Inside an electrical wall box, a base plate carries the breaker rails and the bus supports as one removable chassis. Datum: the plate's centre, x across, y up.

- It lies flat on the box's back over four M6 studs at x ±105, y ±163. Each stud has a foot 7.5 mm across and 1 mm high. Flange nuts 14.2 mm across hold it.
- Two rails, 364 long, are welded on with their feet at x 79 to 93 on each side.
- Two pads, 80 × 20, are welded on at y 7 and −171. M5 screw tips pass up to 0.8 mm beyond them at x ±17.5.
- Breakers and the hand on them press with 150 N.
- Terminal bars and their posts on both sides leave a width of 290.
- Yearly need: 2,000.

Rails and pads are welded on, so this is a plain sheet of the same weldable steel, 1.5 mm DC01, 234 × 370. The box's back lies right behind it and takes the 150 N, so the pan needs stiffness mainly for handling before it is fitted. Two 10 mm lips at top and bottom give that across the width, and the welded rails give it along the length. Between their bends 365 mm stays flat, enough for the 364 mm rails.

The stud holes are 8.5 mm rather than a normal M6 clearance. They pass over the 7.5 mm feet, so the pan sits flat on the back. With the studs at x ±105 the nut flanges end 4.9 mm from the rails and stay within the edge at 117.

Four 6.5 mm holes behind the pads clear the screw tips. A laser cuts the outline and all eight holes, and two bends finish it.

The model, in FreeCAD:

```python
"""Pan."""

import FreeCAD as App
import Part
from FreeCAD import Vector

T = 1.5
BEND_R = 1
M5_LOOSE = 6.5
PAN_W, PAN_L, PAN_LIP, PAN_Z, PAN_HOLE = 234, 370, 10, 240, 8.5
PAN_STUDS = [(x, y) for x in (-105, 105) for y in (-163, 163)]
POLE_PITCH = 35
BUS_Z = 158
SUPPORT_Y = 89
SUPPORT_SCREWS, SUPPORT_ZS = (-POLE_PITCH / 2, POLE_PITCH / 2), (BUS_Z - SUPPORT_Y, BUS_Z + SUPPORT_Y)
PAD_HOLES = [(x, z - PAN_Z) for z in SUPPORT_ZS for x in SUPPORT_SCREWS]  # in the pan, for the screws' tips


def rounded_block(length, z, radius):
    """A block that stands on z, with its two bottom edges along x rounded."""
    block = Part.makeBox(PAN_W, length, PAN_LIP, Vector(-PAN_W / 2, -length / 2, z))
    edges = [e for e in block.Edges
             if abs(e.CenterOfMass.x) < 1e-6 and abs(e.CenterOfMass.z - z) < 1e-6]
    return block.makeFillet(radius, edges)


def holes(points, diameter):
    """Cylinders through the floor of the pan."""
    return [Part.makeCylinder(diameter / 2, 3 * T, Vector(x, y, -T)) for x, y in points]


pan = rounded_block(PAN_L, 0, BEND_R + T)
pan = pan.cut(rounded_block(PAN_L - 2 * T, T, BEND_R))
pan = pan.cut(holes(PAN_STUDS, PAN_HOLE) + holes(PAD_HOLES, M5_LOOSE))

result = pan.removeSplitter()
Part.show(result)
```
